Two conduits enter the hollow lower arm of a robot side by side through a window in its flank, and this part holds them there. The window is 130 mm long, measured along the arm, and 198 mm wide. Round it lies a flat face with four M6 threads, 35 mm to each side of the window's middle along the arm and 109 mm across it. The conduits run towards the elbow and must dip into the arm at 60° to that face. Each is gripped by a bought holder with a foot of 30 by 94 mm and two M6 screws 76 mm apart; the holders stand 95 mm apart. The shoulder tugs at the conduits on every cycle. The yearly number is 300.

The holders need a seat at 60° inside the window. A cast one would complicate the arm's core, while a bend in sheet gives it directly. So the part is a frame with a tongue, cut by laser from 4.76 mm mild steel, bent once and painted.

The frame is 160 by 238 mm and covers the window's rim. It has four 6.6 mm holes over the arm's threads. Its opening is as wide as the window, so both conduits pass with their holders.

The tongue is 188 mm wide, as much as the feet of the two holders together. After the bend it runs straight for 36 mm, so a 30 mm foot lies on it flat. Its bend has an 8 mm inner radius.

The holders' M6 screws go into threads cut in the tongue, so no loose nuts are needed inside the arm.

The part in FreeCAD (millimetres):

```python
"""Window insert."""

import FreeCAD as App
import Part
from FreeCAD import Vector

CLEAR = {3: 3.4, 4: 4.5, 5: 5.5, 6: 6.6, 8: 9, 10: 11, 12: 13.5, 16: 17.5, 20: 22, 24: 25}
UP, DOWN = Vector(0, 0, 1), Vector(0, 0, -1)
WINDOW_LONG = 130
WINDOW_WIDE = 198
BRACKET_THICK = 4.76
BRACKET_BEND = 8
CLAMP_HOLES = [(0, -38), (0, 38)]


def block(x0, x1, y0, y1, z0, z1):
    return Part.makeBox(x1 - x0, y1 - y0, z1 - z0, Vector(x0, y0, z0))


def slab(x0, x1, y0, y1, r, thick):
    """A plate with rounded corners."""
    solid = block(x0, x1, y0, y1, 0, thick)
    upright = [e for e in solid.Edges if e.BoundBox.ZLength > thick / 2]
    return solid.makeFillet(r, upright)


INSERT_SCREWS = [(x, y) for x in (-35, 35) for y in (-WINDOW_WIDE / 2 - 10, WINDOW_WIDE / 2 + 10)]

TONGUE_START, TONGUE, TONGUE_WIDE = -26, (-60, 36), WINDOW_WIDE - 10
TONGUE_SEATS = [(TONGUE_START + TONGUE[1] - 19, y) for y in (47.5, -47.5)]  # one for each conduit's holder
INSERT_HOLES = [Vector(x + u, y + v, BRACKET_THICK) for x, y in TONGUE_SEATS for u, v in CLAMP_HOLES]


def insert_frame():
    long, wide = WINDOW_LONG + 30, WINDOW_WIDE + 40
    plate = slab(-long / 2, long / 2, -wide / 2, wide / 2, 16, BRACKET_THICK)
    opening = slab(TONGUE_START - 5, WINDOW_LONG / 2 - 2, -WINDOW_WIDE / 2, WINDOW_WIDE / 2, 2, BRACKET_THICK)
    holes = [Part.makeCylinder(CLEAR[6] / 2, BRACKET_THICK, Vector(x, y, 0), UP) for x, y in INSERT_SCREWS]
    plate = plate.cut([opening, *holes])
    return plate.fuse(block(TONGUE_START - 6, TONGUE_START, -TONGUE_WIDE / 2, TONGUE_WIDE / 2, 0, BRACKET_THICK))


def bent_strip():
    angle, long = TONGUE
    hinge, axis = Vector(TONGUE_START, 0, -BRACKET_BEND), Vector(0, 1, 0)
    y = TONGUE_WIDE / 2
    section = Part.Face(Part.makePolygon([
        Vector(TONGUE_START, -y, 0),
        Vector(TONGUE_START, y, 0),
        Vector(TONGUE_START, y, BRACKET_THICK),
        Vector(TONGUE_START, -y, BRACKET_THICK),
        Vector(TONGUE_START, -y, 0),
    ]))
    bend = section.revolve(hinge, axis, abs(angle))

    # The leg is drilled flat, then folded down
    leg = block(TONGUE_START, TONGUE_START + long, -y, y, 0, BRACKET_THICK)
    leg = leg.cut([Part.makeCylinder(6 / 2, 7, at, DOWN) for at in INSERT_HOLES])
    leg.rotate(hinge, axis, abs(angle))
    return [bend, leg]


result = insert_frame().multiFuse(bent_strip()).removeSplitter()
Part.show(result)
```
